The operator steers a hanging sack clamp by a tubular loop handle. This member ties the loop's two uprights together and backs the control plate between them.

Datum: the middle between the uprights.
- Uprights: round tubes of 20 diameter, centred 176.5 to each side, parallel.
- Control plate: a folded sheet 185 wide, centred. Its lower flange lies along the underside of this member and is joined to it.
- An operator may pull on the middle with 300 N, with bare or gloved hands.
- All joints are permanent, and the clamp's weight counts against the payload.

We need 300 a year.

This is a short beam that hands will grab, so a round tube suits it: light and without edges. I take 16 × 1.5 tube in S235. With 300 N in the middle of 353, and even if the ends were free to turn, the moment is 26 N m and the stress 117 MPa. Welded ends and the plate's flange lower that.

At 16 it is thinner than the 20 uprights, so each end lands within the upright's width and can be welded all round.

The ends are coped to a 20.4 circle, which leaves 0.2 to the upright. A square-cut end would touch at two points and leave gaps that burn through in thin tube. The tube is sawn to 337.8 before coping. It has no holes, since the control plate is welded to it.

CAD program (CadQuery, mm):

```python
"""Crossbar."""

from math import sqrt
import cadquery as cq

END_PLAY = 0.2
HOUSING_W = 325
HANDLE_D = 20
CROSSBAR_D = 16
CROSSBAR_WALL = 1.5
HANDLE_TAB = (64, 56, 4)
HANDLE_X = HOUSING_W / 2 + HANDLE_TAB[2] + HANDLE_D / 2
CROSSBAR_COPE = HANDLE_D + 2 * END_PLAY
CROSSBAR_END = HANDLE_X - round(sqrt((HANDLE_D / 2) ** 2 - (CROSSBAR_D / 2 - CROSSBAR_WALL) ** 2), 1)

copes = (
    cq.Workplane("XY")
    .pushPoints([(-HANDLE_X, 0), (HANDLE_X, 0)])
    .circle(CROSSBAR_COPE / 2)
    .extrude(CROSSBAR_D, both=True)
)

result = (
    cq.Workplane("YZ")
    .circle(CROSSBAR_D / 2)
    .circle(CROSSBAR_D / 2 - CROSSBAR_WALL)
    .extrude(CROSSBAR_END, both=True)
    .cut(copes)
)
```
